Each side of a furnace case, left and right, has to be closed by a panel that lets cooling air through: 600 a year. Seen from the panel's middle, the side is 458.8 mm long and 470 high. Joining laps 15 mm wide run along all four edges inside, and a shelf's lap lies between 95 and 80 below the middle. Below the shelf is the control bay, where room air must enter. Above it stands a hot box, from 79 below to 201 above the middle and about 32 mm inside the panel; the warmed air must leave beside it. Things spilt or dropped on the furnace shouldn't run in. Money for special tools is short.

Air in below the shelf and out above it calls for two banks of openings. I use louvres whose mouths face down, so drips run off the hoods.

The panel is 1.2 mm DC01, a drawing steel, cut by laser to 457.6 × 468.8 mm with a slit under each louvre. One stock tool then raises the hoods, one a stroke. Each is 65 long, 10 high and only 4 mm proud, with sloped ends so that the sheet stretches gently.

Two columns stand 113 mm either side of the middle, with 6 rows below the shelf and 13 above, all at 18.5 mm pitch. That makes 38 strokes and keeps every hood clear of the laps, which must stay flat for spot welds. The columns are symmetrical, so the same panel serves left and right.

The model, in FreeCAD:

```python
"""Side panel."""

import math

import FreeCAD as App
import Part
from FreeCAD import Vector

DEPTH = 460
HEIGHT = 470
SHEET = 1.2
BEND = 2 * SHEET
INNER_D = DEPTH - SHEET
RUNNER = 35
MID_Z = RUNNER + HEIGHT / 2
LOUVRE_L, LOUVRE_W, LOUVRE_H, LOUVRE_PITCH, LOUVRE_X = 65, 10, 4, 18.5, 113
LOUVRE_BANKS = [(66, 6), (204, 13)]  # height of the lowest lip, rows
BOTH = (-1, 1)
LOUVRES = [(s * LOUVRE_X, z + row * LOUVRE_PITCH - MID_Z) for s in BOTH for z, rows in LOUVRE_BANKS for row in range(rows)]


def hoods(inset=0):
    """The louvres' hoods as solids: their outsides, or with an inset of one thickness their insides."""
    radius = (LOUVRE_W ** 2 + LOUVRE_H ** 2) / (2 * LOUVRE_H)
    centre = SHEET + LOUVRE_H - radius
    r = radius - inset
    x = LOUVRE_L / 2 - LOUVRE_W
    d = r * math.sqrt(0.5)
    above = Part.makeBox(
        2 * LOUVRE_L, 2 * LOUVRE_L, LOUVRE_L, Vector(-LOUVRE_L, -LOUVRE_L, SHEET - inset)
    )
    left, right = Vector(-x - r, 0, centre), Vector(x + r, 0, centre)
    top_left, top_right = Vector(-x, r, centre), Vector(x, r, centre)
    profile = Part.Wire([
        Part.makeLine(left, right),
        Part.Arc(right, Vector(x + d, d, centre), top_right).toShape(),
        Part.makeLine(top_right, top_left),
        Part.Arc(top_left, Vector(-x - d, d, centre), left).toShape(),
    ])
    hood = (
        Part.Face(profile)
        .revolve(Vector(0, 0, centre), Vector(1, 0, 0), 90)
        .common(above)
        .Solids[0]
    )
    return [hood.translated(Vector(px, py, 0)) for px, py in LOUVRES]


def slit_sheet():
    length = LOUVRE_L + BEND
    slits = [
        Part.makeBox(length, SHEET, SHEET, Vector(x - length / 2, y - SHEET, 0))
        for x, y in LOUVRES
    ]
    width, height = INNER_D - SHEET, HEIGHT - SHEET
    sheet = Part.makeBox(width, height, SHEET, Vector(-width / 2, -height / 2, 0))
    corners = [e for e in sheet.Edges if e.BoundBox.ZLength > SHEET / 2]
    return sheet.makeFillet(2, corners).cut(slits)


panel = slit_sheet().fuse(hoods()).cut(hoods(SHEET)).removeSplitter()

result = panel
Part.show(result)
```
